The shaft of a 3,000 rpm servo motor carries its pinion, rotor, brake hub and encoder, and 2,000 are made a year. Positions run rearward from the flange face: a keyed pinion (bore 11 mm) from −32.5 to −7.5; a lip seal for 15 mm from −2.5 to 4.5; a 6202 bearing from 9 to 20, held both ways; the rotor core with its balance rings, bore 17 mm with a key tab 2.95 mm wide, bonded on from 34 to 92; a floating 6201 bearing from 108 to 118; a keyed brake hub (bore 10 mm) from 137 to 147; and an encoder with a blind 8 mm bore that bottoms at 170 and is drawn on by an M4 screw. Peak torque is 6 N m, with 530 N across the shaft at −17, 100 N endwise, and 2.5 N m at the brake.

Each piece must pass the seats ahead of it, so the diameters fall both ways from a 20 mm collar between 20 and 34 mm. The 6202 stops against its front and the rotor against its rear. A circlip groove at 7.9 mm holds the bearing's other side.

C45 turned from bar is strong enough. Against yielding, the weakest place is the pinion's keyway: on the 8.5 mm left, 6 N m gives 50 MPa of shear and the tooth force 57 MPa of bending, together about 105 MPa against a yield near 340. But the shaft turns under the tooth force, so its bending reverses at every turn, and for that the circlip groove at the 6202 is the weakest: 530 N at a lever of 26 mm bends its 14.3 mm with 48 MPa, about 145 MPa with a notch factor of 3, against some 250 MPa that C45 bears in reversed bending.

Bearing and pinion seats are ground, so their three shoulders have undercuts 0.2 mm deep for the wheel. The seal's lip needs about 45 HRC, and plain C45 has under 20, so the lip would wear a groove and leak. The 15 mm diameter is therefore induction-hardened to at least 45 HRC from −1 to 5 mm, then ground without feed. The hardening must run out before the circlip groove at 7.9 mm, so that its edge doesn't fall on the weakest notch. The core's seat is 16.95 mm, which leaves a film for the bond; peak torque shears it with 0.3 MPa. The core's keyway runs out rearward through the 6201's shoulder, so the tab can slide in. Both ends have M4 centres; the rear one takes the encoder's screw. Plain tapped holes would lack the 60° seats on which the shaft runs for grinding, so each has a 60° countersink 5.5 mm wide. At the rear this leaves a ring 0.7 mm wide for the encoder to bottom on.

CAD program (FreeCAD, mm):

```python
"""Shaft."""

import math

import FreeCAD as App
import Part
from FreeCAD import Vector

LEAD_IN = 0.5
PILOT_H = 2.5
STACK_X = 38
STACK_L = 50
CORE_BORE = 17
CORE_KEYWAY = (3, 1.3)
BALANCE_T = 4
FRONT_BEARING, FRONT_BEARING_X = (15, 35, 11), 9  # 6202
REAR_BEARING, REAR_BEARING_X = (12, 32, 10), 108  # 6201
KEEPER_X = FRONT_BEARING_X + FRONT_BEARING[2]
WAVE_X = REAR_BEARING_X + REAR_BEARING[2]
CLIP_GROOVE_W = 1.1
FRONT_CLIP = (14.3, 18.5)
REAR_CLIP = (9.6, 13.2)
HUB_X = 137
HUB_L = 10
HUB_BORE = 10
BRAKE_KEY, BRAKE_KEY_X = (3, 8, 1.8), HUB_X + HUB_L / 2  # DIN 6885 A: width, length, depth in the shaft
ENCODER_BORE = 8
PINION_X = -32.5
PINION_L = 25
PINION_SEAT_X = PINION_X + PINION_L
PINION_BORE = 11
PINION_KEY, PINION_KEY_X = (4, 18, 2.5), -19.5  # DIN 6885 A
BEARING_GRIP, BOND_GAP, SLIP = 0.004, 0.05, 0.02
SHAFT_END_X, SHAFT_THREAD = 170, 11  # an M4 centre in each end; the rear one holds the encoder
CENTRE_D, CENTRE_L = 5.5, 2  # 60 degree seats for grinding; the encoder bottoms on the face left round the rear one
SHAFT_STEPS = [
    (PINION_BORE + 0.01, PINION_SEAT_X),
    (14, -PILOT_H),
    (FRONT_BEARING[0] + BEARING_GRIP, KEEPER_X),  # induction-hardened to at least 45 HRC from -1 to 5 for the seal's lip
    (20, STACK_X - BALANCE_T),
    (CORE_BORE - BOND_GAP, STACK_X + STACK_L + BALANCE_T + 1),
    (16, REAR_BEARING_X),
    (REAR_BEARING[0] + BEARING_GRIP, WAVE_X + 1),
    (11.6, HUB_X),
    (HUB_BORE - SLIP, HUB_X + HUB_L + 4),
    (ENCODER_BORE - SLIP, SHAFT_END_X),
]
UNDERCUT_DEPTH, UNDERCUT_L, UNDERCUT_R = 0.2, 2, 0.6  # DIN 509 E
SHOULDERS = {PINION_SEAT_X: -1, KEEPER_X: -1, REAR_BEARING_X: 1}  # those with an undercut, and the side on which their seat lies
SHAFT_GROOVES = [(FRONT_CLIP[0], FRONT_BEARING_X - CLIP_GROOVE_W), (REAR_CLIP[0], HUB_X + HUB_L)]
PITCH = {2.5: 0.45, 3: 0.5, 4: 0.7, 6: 1}
DOWN = Vector(0, 0, -1)


def lean(height, angle):
    """What a drafted face loses over a height."""
    return height * math.tan(math.radians(angle))


def section(corners):
    """The half section of a round feature, from corners (diameter, z); a right-angled corner given as (diameter, z, radius) is rounded."""
    points = [Vector(corner[0] / 2, 0, corner[1]) for corner in corners]
    edges = []
    start = points[0]
    for i in range(1, len(corners)):
        point = points[i]
        if len(corners[i]) == 3:
            radius = corners[i][2]
            back = (points[i - 1] - point).normalize() * radius
            ahead = (points[i + 1] - point).normalize() * radius
            middle = point + (back + ahead) * (1 - math.sqrt(0.5))
            edges.append(Part.LineSegment(start, point + back).toShape())
            edges.append(Part.Arc(point + back, middle, point + ahead).toShape())
            start = point + ahead
        else:
            edges.append(Part.LineSegment(start, point).toShape())
            start = point
    edges.append(Part.LineSegment(start, points[0]).toShape())
    return Part.Face(Part.Wire(edges))


def bore_section(contour):
    """The same, closed along the axis."""
    return section([(0, contour[0][1]), *contour, (0, contour[-1][1])])


def drill_depth(size, thread):
    """Depth at full diameter of the core hole under a blind thread."""
    return thread + 2 * PITCH[size]


def drilled_hole(d, depth):
    """A blind hole from z = 0 downward, with the point of a 140 degree drill."""
    point = Part.makeCone(d / 2, 0, lean(d / 2, 20), Vector(0, 0, -depth), DOWN)
    return Part.makeCylinder(d / 2, depth, Vector(0, 0, 0), DOWN).fuse(point)


def tapped_hole(size, thread):
    hole = drilled_hole(size - PITCH[size], drill_depth(size, thread))
    return hole.fuse(Part.makeCylinder(size / 2, thread, Vector(0, 0, 0), DOWN))


def shaft_contour():
    """From the tip to the rear end; each step has a lead-in on the side from which its piece comes."""
    first, last = SHAFT_STEPS[0][0], SHAFT_STEPS[-1][0]
    contour = [(first - 2 * LEAD_IN, PINION_X), (first, PINION_X + LEAD_IN)]
    for (d, x), (after, _) in zip(SHAFT_STEPS, SHAFT_STEPS[1:]):
        edge = min(0.3, abs(after - d) / 4)
        contour += [(d, x), (after - 2 * edge, x), (after, x + LEAD_IN)] if after > d else [(d, x - LEAD_IN), (d - 2 * edge, x), (after, x)]
    return contour + [(last, SHAFT_END_X - LEAD_IN), (last - 2 * LEAD_IN, SHAFT_END_X)]


def undercut(contour):
    """The contour with a run-out for the grinding wheel at the shoulders of pinion and bearings."""
    corners = contour[:1]
    for before, (d, x), after in zip(contour, contour[1:], contour[2:]):
        if x in SHOULDERS and d <= min(before[0], after[0]):
            run, root = UNDERCUT_L * SHOULDERS[x], d - 2 * UNDERCUT_DEPTH
            relief = [(d, x + run), (root, x + run / 2), (root, x, UNDERCUT_R)]
            corners += relief if after[0] > d else relief[::-1]
        else:
            corners.append((d, x))
    return corners + contour[-1:]


def keyway(seat, x, key):
    """Middle, overall length, width, and the height of the floor over the axis."""
    width, length, depth = key
    return x, length, width, seat / 2 - depth


def slot(x, length, width, floor):
    """A round-ended slot along the shaft, from its floor outward."""
    r = width / 2
    low, high = x - length / 2 + r, x + length / 2 - r
    edges = [
        Part.LineSegment(Vector(r, floor, low), Vector(r, floor, high)).toShape(),
        Part.Arc(Vector(r, floor, high), Vector(0, floor, high + r), Vector(-r, floor, high)).toShape(),
        Part.LineSegment(Vector(-r, floor, high), Vector(-r, floor, low)).toShape(),
        Part.Arc(Vector(-r, floor, low), Vector(0, floor, low - r), Vector(r, floor, low)).toShape(),
    ]
    return Part.Face(Part.Wire(edges)).extrude(Vector(0, width, 0))


KEYWAYS = [
    keyway(PINION_BORE, PINION_KEY_X, PINION_KEY),
    keyway(CORE_BORE, (STACK_X + REAR_BEARING_X) / 2, (CORE_KEYWAY[0], REAR_BEARING_X - STACK_X + CORE_KEYWAY[0], CORE_KEYWAY[1])),
    keyway(HUB_BORE, BRAKE_KEY_X, BRAKE_KEY),
]

shaft = bore_section(undercut(shaft_contour())).revolve(Vector(0, 0, 0), Vector(0, 0, 1), 360)

for d, x in SHAFT_GROOVES:
    groove = Part.makeCylinder(d / 2 + 1, CLIP_GROOVE_W, Vector(0, 0, x))
    shaft = shaft.cut(groove.cut(Part.makeCylinder(d / 2, CLIP_GROOVE_W, Vector(0, 0, x))))

for x, length, width, floor in KEYWAYS:
    shaft = shaft.cut(slot(x, length, width, floor))

thread = tapped_hole(4, SHAFT_THREAD)
centre = Part.makeCone(CENTRE_D / 2, CENTRE_D / 2 - lean(CENTRE_L, 30), CENTRE_L, Vector(0, 0, 0), DOWN)
for place in (
    App.Placement(Vector(0, 0, PINION_X), App.Rotation(Vector(1, 0, 0), 180)),
    App.Placement(Vector(0, 0, SHAFT_END_X), App.Rotation()),
):
    shaft = shaft.cut(thread.transformed(place.toMatrix()))
    shaft = shaft.cut(centre.transformed(place.toMatrix()))

result = shaft.removeSplitter()
Part.show(result)
```
